A servo motor turns a robot's base axis through a toothed belt, and this is the wheel on the motor. Distances run from the shoulder on the motor's shaft.
- Shaft: 19 mm, shoulder 23 mm across, end at 16.2 mm, with an M6 thread in the end and a keyway for a key 6 wide and 16 long with a round inner end.
- Belt: HTD 5M, 20 mm wide, running from 1.4 to 21.4 mm.
- Driven wheel: 42 teeth. It guides the belt's edge on the side away from the motor. The reduction must be 1.5.
- Torque 3.3 N m at peak, in both directions, with frequent reversals; up to 6,000 rpm.
- The wheel must come off for a motor change.
- Dry, indoors; 800 a year.

A reduction of 1.5 from 42 teeth gives 28, and so 43.4 mm over the tips. The belt pulls with 3.3 / 0.0223 = 148 N at peak, which aluminium 6061 carries easily, and its low inertia helps with the reversals. The blank is turned, the grooves are milled and the keyway is broached.

- One rim, 49 mm across and 1.2 mm thick, sits against the shoulder. The driven wheel guides the other edge, so a second rim isn't needed and the belt slips on from the front.
- The teeth are 20.8 mm long for the 20 mm belt.
- The hub is 16.5 mm long, 0.3 mm more than the shaft. A washer and an M6 screw therefore clamp the hub, not the shaft's end. They sit in a 26 mm recess, which leaves 6.5 mm of metal under the grooves.
- The key takes the reversals without slip: 3.3 / 0.0095 = 347 N on 2.4 × 13 mm of straight flank is 11 MPa.

CAD program (build123d, mm):

```python
"""J1 motor pulley."""

import functools
import math
from collections import namedtuple
from build123d import *

PITCH = {3: 0.5, 4: 0.7, 5: 0.8, 6: 1, 8: 1.25, 10: 1.5, 12: 1.75, 16: 1.5}  # M16 is a fine thread
CLEAR = {3: 3.4, 4: 4.5, 5: 5.5, 6: 6.6, 8: 8.4, 10: 10.5, 12: 13.5}
Motor = namedtuple("Motor", "watts side corner pilot circle screw flange shaft plug stator brake encoder grams")
M1000 = Motor(1000, 80, 104, 70, 90, 6, 8, 19, "Motor plug", 88, 32, 24, (2150, 620, 680, 150))
M750 = Motor(750, 80, 104, 70, 90, 6, 8, 16, "Motor plug", 80, 32, 24, (1750, 500, 650, 150))
M400 = Motor(400, 60, 80, 50, 70, 5, 7, 14, "Small motor plug", 68, 30, 22, (950, 270, 380, 100))
M100 = Motor(100, 40, 54, 30, 46, 4, 6, 8, "Small motor plug", 44, 22, 16, (300, 80, 170, 50))
Hat = namedtuple("Hat", "size outside spline length ring outer_circle inner_circle screw cup mouth wave grams")
HAT32 = Hat(32, 142, 110, 44, 26, 132, 100, 5, 80, 53, 14, (1300, 1300))
HAT20 = Hat(20, 90, 70, 34, 21, 84, 62, 3, 50, 37, 9, (370, 340))
Belt = namedtuple("Belt", "pitch length width small large start")  # HTD; start: from the motor's face to the pulleys
BELTS = {"J1": Belt(5, 475, 20, 28, 42, 8), "J2": Belt(5, 415, 15, 25, 30, 9), "J3": Belt(5, 435, 12, 20, 25, 8),
         "J4": Belt(3, 201, 9, 25, 40, 5.5), "J5": Belt(3, 294, 6, 24, 24, 5), "J6": Belt(3, 399, 6, 24, 24, 5)}
Tooth = namedtuple("Tooth", "line groove deep tip back")  # pitch line over the tips, groove diameter and depth, tip radius, the belt's back
HTD = {5: Tooth(0.57, 3.1, 2.2, 0.5, 1.7), 3: Tooth(0.38, 1.9, 1.3, 0.25, 1.2)}
PULLEY_RIM = 1.2
ShaftEnd = namedtuple("ShaftEnd", "key screw washer")
SHAFT_ENDS = {19: ShaftEnd(6, (6, 12), (6.4, 25, 1.5)), 16: ShaftEnd(5, (5, 12), (5.3, 20, 1.5)), 14: ShaftEnd(5, (5, 12), (5.3, 20, 1.5)),
              12: ShaftEnd(4, (4, 10), (4.3, 16, 1.5)), 8: ShaftEnd(2, (3, 8), (3.2, 12, 1))}
WEB, WEB_SPOTS = 4, (40.5, 6)  # the J1 input pulley is screwed to the end of its hollow shaft: the web, its screws' circle and count
Pulley = namedtuple("Pulley", "belt teeth bore outer key", defaults=(0, 0))  # outer: its recess is on the plain side (1) or on the rim's (-1); key: its length
PULLEYS = {"J1 motor pulley": Pulley(BELTS["J1"], BELTS["J1"].small, M1000.shaft, 1, 16), "J1 input pulley": Pulley(BELTS["J1"], BELTS["J1"].large, 45),
           "J2 motor pulley": Pulley(BELTS["J2"], BELTS["J2"].small, M750.shaft, 1, 12), "J2 input pulley": Pulley(BELTS["J2"], BELTS["J2"].large, 14, -1, 12),
           "J3 motor pulley": Pulley(BELTS["J3"], BELTS["J3"].small, M400.shaft, 1, 10), "J3 input pulley": Pulley(BELTS["J3"], BELTS["J3"].large, 12, -1, 10),
           "J4 motor pulley": Pulley(BELTS["J4"], BELTS["J4"].small, M100.shaft, 1, 6), "J4 input pulley": Pulley(BELTS["J4"], BELTS["J4"].large, 29),
           "Wrist motor pulley": Pulley(BELTS["J5"], BELTS["J5"].small, M100.shaft, 1, 6), "Wrist pulley": Pulley(BELTS["J5"], BELTS["J5"].large, 8, -1, 6)}
FLAT = 0.5  # depth of a flat on a turned piece
Roll = namedtuple("Roll", "hat face bearing seal bore pulley start sleeve way")
ROLLS = {"J1": Roll(HAT32, 209, "6809", (45, 55, 5), 36, PULLEYS["J1 input pulley"], 169, 34, 31), "J4": Roll(HAT20, 70, "6806", (30, 37, 4), 26, PULLEYS["J4 input pulley"], 43, 25, 22)}


def polar(r, angle):
    return r * math.cos(math.radians(angle)), r * math.sin(math.radians(angle))


def circle(d, count, start=0):
    return tuple(polar(d / 2, start + 360 * k / count) for k in range(count))


def level(z, way=1, y=0):
    """A face across the z axis at z that looks along it (1) or back (-1)."""
    return Plane((0, y, z), (way, 0, 0), (0, 0, way))


def side(x, y=0, z=0, way=None, along=(0, 1, 0)):
    """A face square to the x axis at x, which looks outward unless told otherwise."""
    return Plane((x, y, z), along, (way or math.copysign(1, x), 0, 0))


def turned(profile, on=Plane.XY):
    """A body of revolution about a plane's normal, through points (diameter, z)."""
    with BuildPart() as body:
        with BuildSketch(Plane.XZ):
            with BuildLine():
                Polyline([(d / 2, z) for d, z in profile], close=True)
            make_face()
        revolve(axis=Axis.Z)
    return body.part.moved(on.location)


def block(x0, x1, y0, y1, z0, z1):
    return Solid.make_box(abs(x1 - x0), abs(y1 - y0), abs(z1 - z0), Plane((min(x0, x1), min(y0, y1), min(z0, z1))))


Bore = namedtuple("Bore", "kind face d depth spots", defaults=(((0, 0),),))
LEAD_IN = 0.5


def tap_drill(d):
    return round(d - PITCH[d], 2)


def pilot_hole(kind, d, depth):
    """Diameter and depth of what is drilled ahead of a reamer or a tap."""
    return (round(d - 0.2, 2), depth + 1) if kind == "ream" else (tap_drill(d), depth + 2 * PITCH[d])


@functools.cache
def hole_shape(kind, d, depth):
    if kind in ("tap", "ream"):
        core, deep = pilot_hole(kind, d, depth)
        return turned([(0, 0), (d, 0), (d, -depth), (core, -depth), (core, -deep), (0, -deep - core / 2 * math.tan(math.radians(20)))])
    mouth = [(d + 2 * LEAD_IN, 0), (d, -LEAD_IN)] if kind == "seat" else [(d, 0)]
    return turned([(0, 0), *mouth, (d, -depth), (0, -depth)])


def cut(holes):
    """Takes the holes out of the piece that is being built."""
    add([hole_shape(h.kind, h.d, h.depth).moved(h.face.location * Pos(spot[0], spot[1])) for h in holes for spot in h.spots], mode=Mode.SUBTRACT)


Round = namedtuple("Round", "start outside inside holes flats keyways", defaults=((), (), (), ()))
EDGE = 0.4


def contour(start, steps, way, edge=EDGE):
    """Points (diameter, z) along stepped diameters: way is 1 outside and -1 in a bore."""
    points = []
    for k, (d, end) in enumerate(steps):
        for z, other, into in ((start, k - 1, 1), (end, k + 1, -1)):
            step = way * (d - steps[other][0]) / 2 if 0 <= other < len(steps) else edge
            c = min(edge, step)
            points += [(d - 2 * way * c, z), (d, z + into * c)][::into] if c > 0 else [(d, z)]
        start = end
    return [p for p, q in zip(points, [None, *points]) if q is None or math.dist(p, q) > 1e-6]


def keyway(d, wide, long, z):
    with BuildPart() as room:
        with BuildSketch(side(d / 2 - 0.6 * wide, 0, z)):
            SlotOverall(long, wide, rotation=90)
        extrude(amount=wide)
    return room.part


def lathed(r):
    inside = contour(r.start, r.inside, -1) if r.inside else [(0, r.start), (0, r.outside[-1][1])]
    with BuildPart() as piece:
        add(turned(contour(r.start, r.outside, 1) + inside[::-1]))
        for d, z0, z1 in r.flats:
            add(block(d / 2 - FLAT, d, -d, d, z0, z1), mode=Mode.SUBTRACT)
        for way in r.keyways:
            add(keyway(*way), mode=Mode.SUBTRACT)
        if r.holes:
            cut(r.holes)
    return piece.part


def pulley_wide(p):
    return p.belt.width + 2 + 0.5 * (p.belt.width < 9)


def hub_long(p):
    return p.key + 0.5


def tip_d(belt, teeth):
    return round(belt.pitch * teeth / math.pi - 2 * HTD[belt.pitch].line, 2)


def pulley_blank(p):
    wide, bore, holes = pulley_wide(p), ((p.bore, pulley_wide(p)),), ()
    if p.outer:
        recess = SHAFT_ENDS[p.bore].washer[1] + 1
        bore = ((p.bore, hub_long(p)), (recess, wide)) if p.outer > 0 else ((recess, wide - hub_long(p)), *bore)
    elif p == ROLLS["J1"].pulley:
        bore, holes = ((p.bore, wide - WEB), (ROLLS["J1"].bore - 1, wide)), (Bore("drill", level(wide), CLEAR[3], WEB, circle(*WEB_SPOTS)),)
    return Round(0, ((round(tip_d(p.belt, p.teeth) + p.belt.pitch + 0.5), wide),), bore, holes)


def hub_keyway(p):
    """Its width, and its depth from the axis."""
    wide = SHAFT_ENDS[p.bore].key
    return wide, p.bore / 2 + 0.4 * wide + 0.3


def groove_spots(p):
    tooth = HTD[p.belt.pitch]
    return circle(tip_d(p.belt, p.teeth) - 2 * tooth.deep + tooth.groove, p.teeth, 180 / p.teeth)


p = PULLEYS["J1 motor pulley"]

blank = pulley_blank(p)
with BuildSketch() as teeth:
    Circle(tip_d(p.belt, p.teeth) / 2)
    with Locations(*groove_spots(p)):
        Circle(HTD[p.belt.pitch].groove / 2, mode=Mode.SUBTRACT)
    fillet([v for v in teeth.vertices() if abs(v.Y) > 0.1 and math.hypot(v.X, v.Y) > tip_d(p.belt, p.teeth) / 2 - 0.001], HTD[p.belt.pitch].tip)
with BuildPart() as wheel:
    add(lathed(blank))
    with BuildSketch(level(PULLEY_RIM)):
        Circle(blank.outside[0][0])
        add(teeth.sketch, mode=Mode.SUBTRACT)
    extrude(amount=pulley_wide(p), mode=Mode.SUBTRACT)
    if p.outer:
        wide, deep = hub_keyway(p)
        add(block(0, deep, -wide / 2, wide / 2, 0, pulley_wide(p)), mode=Mode.SUBTRACT)

result = wheel.part
```
